An outdoor charging box has a socket panel screwed into a bay in its side, over a window to the mains electrics. This gasket seals the panel to the flat land round that window. Positions are from the socket's axis, X toward the wall and Y up.
- Window edges: X −58 and 52.5, Y −72 and 65.
- The land ends at X −64 in front, where it is only a narrow jamb. Bay walls stand at X 58.1 and Y 73.1.
- A stiffening rib stands on the jamb from X −59.4 to −58.
- The panel presses with a rib 2.3 mm wide, which runs along X −61.5 and 56, Y −76 and 69.
- Stops leave 2 mm between that rib and the land.
- The jamb must not be bent away by the seal's pressure.
- Rain on the outside, IP54, −30 to 50 °C.
- Yearly need: 20,000.

The narrow front jamb decides both the width and the material. Between its free edge and its rib there are 4.6 mm, so the ring is 4 mm wide all round. The panel's 2.3 mm rib then has about 0.8 mm of gasket on either side, enough for a ring that is stuck down slightly off line.

The foam is 3 mm thick and is squeezed to 2 mm, or 33%. Closed-cell EPDM sponge gives way easily at that squeeze; solid rubber would push much harder and bend the jamb, opening the gap it is meant to close.

Land and rib are both flat, so the gasket is a flat ring, 121.5 × 149 mm outside, cut from self-adhesive sheet on a steel-rule die. That costs little in tooling and leaves no joint in the ring. The adhesive holds it on the upright land while the panel is put in.

CAD program (OpenSCAD, mm):

```openscad
// Panel gasket.

$fn = 96;

// middle line of the panel gasket
seal_x = [-61.5, 56];
seal_y = [-76, 69];
thick = 3;
eps = 0.01;

function grown(span, by) = [span[0] - by, span[1] + by];

module oblong(xs, ys, r) {
    offset(r = r)
        offset(delta = -r)
            translate([xs[0], ys[0]])
                square([xs[1] - xs[0], ys[1] - ys[0]]);
}

module seal_outline(by) {
    oblong(grown(seal_x, by), grown(seal_y, by), 3 + by);
}

module gasket(thick) {
    difference() {
        linear_extrude(height = thick)
            seal_outline(2);
        translate([0, 0, -eps])
            linear_extrude(height = thick + 2 * eps)
                seal_outline(-2);
    }
}

gasket(thick);
```
